The drone's body is two flat plates 17 mm apart, with four folding arms and the power electronics between them, and the flight controller and radio on top. Please design the upper one. Datum: centre of the four rotors; x sideways, y aft, in mm; mirror every point in x unless noted.

- Arm pivots (88.1,-175.6) and (112.8,132.8), lock pins (26.6,-148.9) and (44.4,82.3): 5.95 mm sleeves, held closely, each screw clamping 1.2 kN.
- Arm stops (53.4,-145.0) and (52.9,70.9): M3, must be located closely.
- Ordinary M3 spacers: (0,-177), (0,-165), (26,-112), (55.5,-48), (18,94), (44,±15), (71,±15).
- Cable ways: 30 x 18 at (0,-113) and (0,-20), 12 x 30 at (30,-59).
- 6 mm grommets: (43,-58) and, on +x only, (35,-124).
- Side walls below reach x = 61.3 between y = -124 and 51; cover them.

An arm pushes up with 142 N at its pivot. Outdoor use, 100 a year.

The plate ties eight clamped joints together and must keep their holes in register, so it is one piece of 1.5 mm 7075-T6 sheet. Milling suits 100 a year, and all the holes come from one zero. The finished plate is black anodised, because bare 7075 corrodes outdoors; a 10 µm coat narrows the holes by only about 0.01 mm.

The eight sleeve holes are reamed to 6 mm, 0.05 mm over the sleeves. The stops get close 3.1 mm holes because they halt the arms where the lock pins line up; the other spacers get 3.4 mm, so that they never fight the reamed ones.

The outline follows the loads. Each outer corner is rounded at 9 mm about its pivot, which leaves 6 mm of metal round the hole. Between the arms the edge comes in to 64 mm, enough to cover the side walls. Beside the outer spacers at x = 71 it widens to 75.5 mm and leaves 2.8 mm outside their holes. The cable ways have 5 mm corners, which spare the sheet sharp notches and suit a rubber edging.

CAD program (CadQuery, mm):

```python
"""Upper plate."""

import math
import cadquery as cq

CLEAR_M3 = 3.4
FIT_M3 = 3.1
SIDES = (1, -1)
PLATE_T = 1.5
ROTOR_X, ROTOR_Y = 288, 262.5
ARM_REACH = 218  # pivot to rotor axis
FRONT_SWEEP, REAR_SWEEP = -23.5, 36.5
FRONT_TAIL, REAR_TAIL = 67, 85  # pivot to lock pin
ARM_SIDE = 16


def along_arm(sweep, out, across=0):
    """A point beside the +x arm of that sweep, measured from its pivot."""
    c, s = math.cos(math.radians(sweep)), math.sin(math.radians(sweep))
    return (ROTOR_X + (out - ARM_REACH) * c - across * s, math.copysign(ROTOR_Y, sweep) + (out - ARM_REACH) * s + across * c)


def both(*points):
    """Each point, then its twin on the other side."""
    return [(side * p[0], *p[1:]) for p in points for side in SIDES]


def square(x, y, centre=(0, 0)):
    return [(centre[0] + i * x, centre[1] + j * y) for j in (-1, 1) for i in SIDES]


PIVOTS = both(along_arm(FRONT_SWEEP, 0), along_arm(REAR_SWEEP, 0))
LOCKS = both(along_arm(FRONT_SWEEP, -FRONT_TAIL), along_arm(REAR_SWEEP, -REAR_TAIL))
WAIST, LOBE_X, LOBE_Y, LOBE_ROOT = 64, 75.5, 20, 27
WAIST_FRONT, WAIST_REAR = -128, 83
TAIL_Y, TAIL_FLAT = 136, 55
HORN_R = 9  # round each pivot
NOSE_Y = PIVOTS[0][1] - HORN_R
STOP_D = 12
STOP_GAP = 0.2  # the lock pin, not the stop, sets the arm
STOP_OFF = (ARM_SIDE + STOP_D) / 2 + STOP_GAP
STOPS = both(along_arm(FRONT_SWEEP, -44, STOP_OFF), along_arm(REAR_SWEEP, -REAR_TAIL, -STOP_OFF))
NOSE_SPACERS = [(0, -177), (0, -165)]
PLAIN_SPACERS = both((26, -112), (55.5, -48), (18, 94))
ROOF_HATCHES, ROOF_HATCH_R = [(0, -113, 30, 18), (0, -20, 30, 18), *both((30, -59, 12, 30))], 5
GROMMET_HOLE = 6
RADIO_SMAS = both((43, -58))
PAYLOAD_SMA = (35, -124)
SMAS = RADIO_SMAS + [PAYLOAD_SMA]
SHANK_SEAT = 6
LEG_X = 57.5
FLANGE_HOLES = square(13.5, 15)
LEG_SPACERS = both(*[(LEG_X + x, y) for x, y in FLANGE_HOLES])


def outline(corners):
    """A plate from (x, y, corner radius), counter-clockwise."""
    shape = cq.Workplane("XY").polyline([corner[:2] for corner in corners]).close().extrude(PLATE_T)
    for x, y, radius in corners:
        if radius:
            shape = shape.edges(cq.selectors.NearestToPointSelector((x, y, PLATE_T / 2))).fillet(radius)
    return shape


def symmetric(half):
    """The corners of the +x half, then their mirror images."""
    return half + [(-x, y, radius) for x, y, radius in reversed(half)]


def discs(points, d):
    return cq.Workplane("XY").pushPoints(points).circle(d / 2).extrude(PLATE_T)


def window(x, y, width, length, radius):
    return (
        cq.Workplane("XY", origin=(x, y, 0))
        .rect(width, length)
        .extrude(PLATE_T)
        .edges("|Z")
        .fillet(radius)
    )


def horn(pivot, start, end):
    """The corner whose rounding is centred on a pivot, between the edges that come from start and go to end."""
    lines = []
    for point, hand in ((start, -1), (end, 1)):
        to_pivot = cq.Vector(*pivot) - cq.Vector(*point)
        angle = math.atan2(to_pivot.y, to_pivot.x) + hand * math.asin(HORN_R / to_pivot.Length)
        lines.append((cq.Vector(*point), cq.Vector(math.cos(angle), math.sin(angle))))
    (a, u), (b, v) = lines
    corner = a + u * ((b - a).cross(v).z / u.cross(v).z)
    return (corner.x, corner.y, HORN_R)


def frame_outline():
    """The waisted shape of both plates, with the holes that they share."""
    return (
        outline(symmetric([
            horn(PIVOTS[0], (0, NOSE_Y), (WAIST, WAIST_FRONT)), (WAIST, WAIST_FRONT, 10),
            (WAIST, -LOBE_ROOT, 4), (LOBE_X, -LOBE_Y, 4), (LOBE_X, LOBE_Y, 4), (WAIST, LOBE_ROOT, 4),
            (WAIST, WAIST_REAR, 4), horn(PIVOTS[2], (WAIST, WAIST_REAR), (TAIL_FLAT, TAIL_Y)), (TAIL_FLAT, TAIL_Y, 0)]))
        .cut(discs(PIVOTS + LOCKS, SHANK_SEAT))
        .cut(discs(NOSE_SPACERS + PLAIN_SPACERS + LEG_SPACERS, CLEAR_M3))
        .cut(discs(STOPS, FIT_M3))
    )


plate = frame_outline()
for hatch in ROOF_HATCHES:
    plate = plate.cut(window(*hatch, ROOF_HATCH_R))
plate = plate.cut(discs(SMAS, GROMMET_HOLE))  # ways for the coaxial leads

result = plate
```
